Design the sheet from which the stator core of a small servo motor is stacked. Each motor takes a pack 130 mm long, and 1,500 packs are built a year.

- Winding: three phases, six poles, laid in through the bore.
- Rotor: Ø61.6, with a field of about 0.9 T in the gap over 52° of each 60° pole. Leave 0.7 mm of air.
- Speed 3,000 rpm, so the field alternates at 150 Hz; there is no fan.
- Housing: aluminium, bore Ø104, warmed to 180 °C for assembly. In service it reaches 110 °C and the core 120 °C. The pack must still pass 38 Nm to it, with no room for screws.
- All sheets must lie at the same angle in the stack, and the pack at a known angle in the housing.

At 150 Hz, eddy currents decide the sheet. I use 0.5 mm electrical steel M400-50A with a phosphate film, 260 sheets to a pack. That is 390,000 a year, which suits a progressive die.

There are 36 slots, two for each pole and phase. The teeth are parallel and 3 mm wide on a 5.5 mm pitch at the Ø63 bore, so they carry 0.9 × 5.5 / 3 = 1.65 T. The ring behind the slots is 8 mm deep and carries half a pole's flux: 0.9 × 28.6 / 2 / 8 = 1.6 T. Both stay just short of hard saturation, except under the notch in the outside: there the ring is only 6.2 mm deep for a few millimetres, and the same flux would need 0.9 × 28.6 / 2 / 6.2 = 2.1 T. That spot saturates, which costs a little flux and adds a slight ripple to the torque. Slot mouths of 1.8 mm let the wire in and keep most of the tooth face.

The outside is Ø104.18. Aluminium grows more than steel, and about half of the 0.18 mm interference is left when hot; that still grips the core. At 180 °C the housing opens by 0.39 mm and slips over.

One notch, 5.8 mm wide, sets the angle.

CAD program (build123d, mm):

```python
"""Stator lamination."""

from math import pi, tan
from build123d import *

SHRINK = 0.18  # the stator in its housing, warmed to 180 deg C; 0.09 of it is left with the housing at 110 deg C and the stack at 120
STATOR_D = 104
STATOR_BORE = 63
SLOTS = 36
STATOR_SHEET = 0.5
NOTCH_ANGLE, NOTCH_W, NOTCH_DEPTH = 315, 5.8, 1.8  # clocks the sheets in the stacking jig, and the pack as it is shrunk in
TOOTH_W, SLOT_MOUTH, SLOT_NECK_R, SLOT_START_R, SLOT_END_R = 3, 1.8, 32.3, 33.1, 44


def slot_corners(inset=0):
    """One stator slot between parallel teeth, lying on +X."""
    half = lambda r: r * tan(pi / SLOTS) - TOOTH_W / 2 - inset
    side = [(SLOT_START_R + inset, half(SLOT_START_R)), (SLOT_END_R - inset, half(SLOT_END_R))]
    if not inset:
        side = [(STATOR_BORE / 2 - 1, SLOT_MOUTH / 2), (SLOT_NECK_R, SLOT_MOUTH / 2), *side]
    return [(x, -y) for x, y in side] + side[::-1]


with BuildPart() as lamination:
    with BuildSketch():
        Circle((STATOR_D + SHRINK) / 2)
        Circle(STATOR_BORE / 2, mode=Mode.SUBTRACT)
        with PolarLocations(0, SLOTS):
            Polygon(*slot_corners(), align=None, mode=Mode.SUBTRACT)
        with PolarLocations(STATOR_D / 2, 1, NOTCH_ANGLE):
            Rectangle(2 * NOTCH_DEPTH, NOTCH_W, mode=Mode.SUBTRACT)
    extrude(amount=STATOR_SHEET)

result = lamination.part
```
